- Covers a robot cleaner's left drive wheel, holds its swing arm down in its bearings, stops the arm at both ends and anchors its spring.
- Datum: floor under the robot's middle; x outward, y rearward, z up.
- Frame below: top at z 32, x 102.5 to 145.4, y −82.4 to 40.4, within radius 164.4. Spigots of 5.6 mm at (126, −86), (112, 44.5), (136, 44.5). Its plastic shrinks differently.
- Fastening: two 2.2 mm screws hold the hood on the frame at (116, −84.6) and (124, 42.6). The screws that hold the module in the chassis pass up through the spigots and clamp the hood's ears under seats at z 34.4.
- Arm pivot: y −61.9, z 32; journals 29 mm (inner end) and 8 mm (outer end).
- Tyre, raised: 70 mm across, x 107.5 to 125.5, axis y 0, z 35. The arm's end has a 17 mm radius there; it swings down 23.6 degrees.
- The arm's 8 mm horn rises from the pivot at x 127.5 to 138.1.
- Spring: 23 N forward at (136.1, 22, 60.5).
- Lift switch: two 2 mm thread-forming screws 6.5 mm apart round (110.9, −38.1), seat z 57.4.
- Deck above: z 76.6.
- 200,000 a year.

The arm's two limits set the main faces. Its rounded end reaches z 52 with the wheel up, so the flat roof lies there and is the upper stop. The horn passes through a slot in the roof, whose rear end at y −49.1 stops it after 23.6 degrees.

Over the tyre the roof rises as a drum with 2.4 mm of room round the tread; its top at z 74.8 stays under the deck. The side walls hold the upper halves of both journals, with 0.15 mm of play.

The spring pulls all the time, so the material is glass-filled PBT, which creeps little. The spring's post is 4 by 3 mm: 23 N × 6.1 mm / 6.2 mm³ = 23 MPa. A window in the roof lets the mould's core form the hook without a slide.

The front spigot hole is round. The rear ones are slots with 0.4 mm each way, because hood and frame shrink differently over 130 mm. The roof and the drum's crown are 2.4 mm thick, the upright walls 2.2 mm.

The model, in FreeCAD:

```python
"""Left wheel hood."""

import math
import FreeCAD as App
import Part
from FreeCAD import Vector

WALL = 2.4
DRAFT = 0.6  # degrees
SLOPE = math.tan(math.radians(DRAFT))
PLAY = 0.2  # on the diameter of what is only located
SMALL_PILOT, SMALL_CLEAR, SMALL_BOSS_D = 1.7, 2.4, 4.8  # pilot and boss for the switch's 2 mm thread-forming screws; clearance for the hood's 2.2 mm ones
SWITCH_PITCH = 6.5
LEVER_HINGE = (-5.4, 5.3)
LEVER_L = 24
LEVER_PRESSED = 6.5
WHEEL_D = 70
TYRE_GAP = 2.4
ARM_X, ARM_R, PIVOT_Z, WHEEL_DROP = 126.5, 17, 32, 25
STAGES = [(0.5, 12, 36), (0.6, 14, 36), (0.6, 14, 44), (0.8, 12, 32)]  # module, pinion, wheel: 64.7 to 1
CASE_H = 11.6
SLEEVE_D = 29
STUB_D = 8
HORN_H = 28.5
HORN_W = 8
HOOD_X, HOOD_Y, HOOD_R = (102.5, 145.4), (-82.4, 40.4), 164.4
MODULE_SCREWS, HOOD_SCREWS = [(126, -86), (112, 44.5), (136, 44.5)], [(116, -84.6), (124, 42.6)]  # the module into the chassis, from below; the hood onto its frame
EAR_D = (9.4, 5.4)
SPIGOT_D = 5.6
HOOD_SLOT = 0.4  # the hood's rear holes are slotted so far each way, since it shrinks differently from its frame
SPRING_END_Y = 22


def axes_of(stages):
    """Distance of each shaft of a train in line from the motor's."""
    return [sum(m * (a + b) / 2 for m, a, b in stages[:k]) for k in range(len(stages) + 1)]


def polar(r, angle):
    return r * math.cos(math.radians(angle)), r * math.sin(math.radians(angle))


SHAFTS = axes_of(STAGES)
ARM_L = SHAFTS[-1]
AXLE_Z = WHEEL_D / 2
ARM_RISE = math.degrees(math.asin((AXLE_Z - PIVOT_Z) / ARM_L))
ARM_DROP = ARM_RISE + math.degrees(math.asin((PIVOT_Z + WHEEL_DROP - AXLE_Z) / ARM_L))
PIVOT_Y = -polar(ARM_L, ARM_RISE)[0]
ROOF_Z = AXLE_Z + ARM_R
HORN_X = ARM_X + CASE_H - 2
SPRING_Z = PIVOT_Z + HORN_H
LEVER_TIP = [LEVER_HINGE[0] + LEVER_L, LEVER_HINGE[1] + polar(LEVER_L, LEVER_PRESSED)[1] + 0.15]
LIFT_SWITCH_Z = ROOF_Z + WALL + 3


def horn_back(z):
    """Where the horn's rear face stands at the height z, with the wheel fully dropped."""
    lean = math.radians(ARM_DROP - ARM_RISE)
    return PIVOT_Y + HORN_W / 2 / math.cos(lean) + (z - PIVOT_Z) * math.tan(lean)


LIFT_SWITCH = (ARM_X + 3 - LEVER_TIP[0], horn_back(LIFT_SWITCH_Z + 4.5) + LEVER_TIP[1])  # it trips in the last fifth of the wheel's drop


def box(x0, x1, y0, y1, z0, z1):
    return Part.makeBox(x1 - x0, y1 - y0, z1 - z0, Vector(x0, y0, z0))


def drafted_box(x0, x1, y0, y1, z0, z1):
    """A box true to size at z0 and drawn in by the draft angle toward z1."""
    d = SLOPE * (z1 - z0)
    # a wedge tapers along its y, which is then turned up to z
    wedge = Part.makeWedge(x0, z0, -y1, -y1 + d, x0 + d, x1, z1, -y0, -y0 - d, x1 - d)
    return wedge.rotated(Vector(0, 0, 0), Vector(1, 0, 0), 90)


def drafted_disc(r, x, y, z0, z1):
    """A disc true to size at z0 and drawn in by the draft angle toward z1."""
    return Part.makeCone(r, r - SLOPE * (z1 - z0), z1 - z0, Vector(x, y, z0))


def slot(x, y0, y1, width, z0, z1):
    """An upright slot along y, with its end arcs centred at y0 and y1."""
    r = width / 2
    y0, y1 = min(y0, y1), max(y0, y1)
    a, b = Vector(x + r, y1, z0), Vector(x - r, y1, z0)
    c, d = Vector(x - r, y0, z0), Vector(x + r, y0, z0)
    wire = Part.Wire([
        Part.Arc(a, Vector(x, y1 + r, z0), b).toShape(),
        Part.LineSegment(b, c).toShape(),
        Part.Arc(c, Vector(x, y0 - r, z0), d).toShape(),
        Part.LineSegment(d, a).toShape(),
    ])
    return Part.Face(wire).extrude(Vector(0, 0, z1 - z0))


def cylinder_x(r, y, z, x0, x1):
    """A cylinder along x, with its seam at the bottom."""
    return Part.makeCylinder(r, x1 - x0, Vector(x1, y, z), Vector(-1, 0, 0))


def pilot(x, y, z0, z1, d):
    """Cored hole for a thread-forming screw, down from z0 to z1, with a lead-in at z0."""
    lead_in = Part.makeCone(d / 2, d / 2 + 0.3, 0.4, Vector(x, y, z0 - 0.4))
    core = Part.makeCone(d / 2 - SLOPE * (z0 - z1), d / 2, z0 - 0.4 - z1, Vector(x, y, z1))
    return [lead_in, core]


def hood_body(inset, z0, z1):
    (x0, x1), (y0, y1) = HOOD_X, HOOD_Y
    body = drafted_box(x0 + inset, x1 - inset, y0 + inset, y1 - inset, z0, z1)
    return body.common(drafted_disc(HOOD_R - inset, 0, 0, z0, z1))


def module_ears(grow, z0, z1):
    """Ears of a wheel module's hood, each joined to its end wall."""
    return [slot(x, y, y - math.copysign(5.2, y), d + 2 * grow, z0, z1)
            for points, d in zip((MODULE_SCREWS, HOOD_SCREWS), EAR_D) for x, y in points]


def pivot_bores(play=0.15):
    """The two journals of a wheel arm, half in the frame and half in the hood."""
    return [cylinder_x(SLEEVE_D / 2 + play, PIVOT_Y, PIVOT_Z, HOOD_X[0] - 1, HOOD_X[0] + 4),
            cylinder_x(STUB_D / 2 + play, PIVOT_Y, PIVOT_Z, HOOD_X[1] - 4, HOOD_X[1] + 1)]


WHEEL_OFFSET = 1  # from the arm to the wheel


def hood_window():
    return drafted_box(HORN_X - 2.2, HORN_X + 2.2, SPRING_END_Y + 3, SPRING_END_Y + 5.4, ROOF_Z, SPRING_Z + 1.2)


def wheel_hood():
    x0, tyre_room = HOOD_X[0], ARM_X - WHEEL_OFFSET + TYRE_GAP
    horn_front = PIVOT_Y - HORN_W / 2 - HORN_H * math.tan(math.radians(ARM_RISE))
    switch = [(LIFT_SWITCH[0] + s * SWITCH_PITCH / 2, LIFT_SWITCH[1]) for s in (1, -1)]

    hood = hood_body(0.2, PIVOT_Z, ROOF_Z + WALL)
    drum = drafted_box(x0 + 0.2, tyre_room + 2.2, -45, 45, PIVOT_Z, 76)
    drum = drum.common(cylinder_x(WHEEL_D / 2 + TYRE_GAP + WALL, 0, AXLE_Z, 90, 150))
    hood = hood.fuse(drum).removeSplitter()
    hood = hood.fuse(module_ears(-0.2, PIVOT_Z, PIVOT_Z + WALL)).removeSplitter()

    hood = hood.cut(hood_body(WALL, PIVOT_Z, ROOF_Z))
    room = drafted_box(x0 + WALL, tyre_room, -45, 45, PIVOT_Z, 76)
    room = room.common(cylinder_x(WHEEL_D / 2 + TYRE_GAP, 0, AXLE_Z, 90, 150))
    hood = hood.cut(room).removeSplitter()
    for bore in pivot_bores():
        hood = hood.cut(bore)
    hood = hood.cut(box(ARM_X + 0.4, HORN_X + 2.6, horn_front - 0.2, horn_back(ROOF_Z + WALL), ROOF_Z, ROOF_Z + WALL))

    for (front, *rear), d in ((MODULE_SCREWS, SPIGOT_D + PLAY), (HOOD_SCREWS, SMALL_CLEAR)):
        hood = hood.cut(Part.makeCylinder(d / 2, WALL, Vector(front[0], front[1], PIVOT_Z)))
        for x, y in rear:
            hood = hood.cut(slot(x, y - HOOD_SLOT, y + HOOD_SLOT, d, PIVOT_Z, PIVOT_Z + WALL))

    for x, y in switch:
        hood = hood.fuse(drafted_disc(SMALL_BOSS_D / 2, x, y, ROOF_Z + WALL, LIFT_SWITCH_Z))
    for x, y in switch:
        for pin in pilot(x, y, LIFT_SWITCH_Z, ROOF_Z, SMALL_PILOT):
            hood = hood.cut(pin)
    hood = hood.removeSplitter()

    # hook for the spring's eye, moulded through a window
    hood = hood.fuse(drafted_box(HORN_X - 2, HORN_X + 2, SPRING_END_Y - 0.05, SPRING_END_Y + 3.2, ROOF_Z + WALL, SPRING_Z + 3.4))
    hood = hood.fuse(box(HORN_X - 1.8, HORN_X + 1.8, SPRING_END_Y + 2, SPRING_END_Y + 5, SPRING_Z + 1.2, SPRING_Z + 3.4))
    hood = hood.removeSplitter()
    return hood.cut(hood_window()).removeSplitter()


result = wheel_hood()
Part.show(result)
```
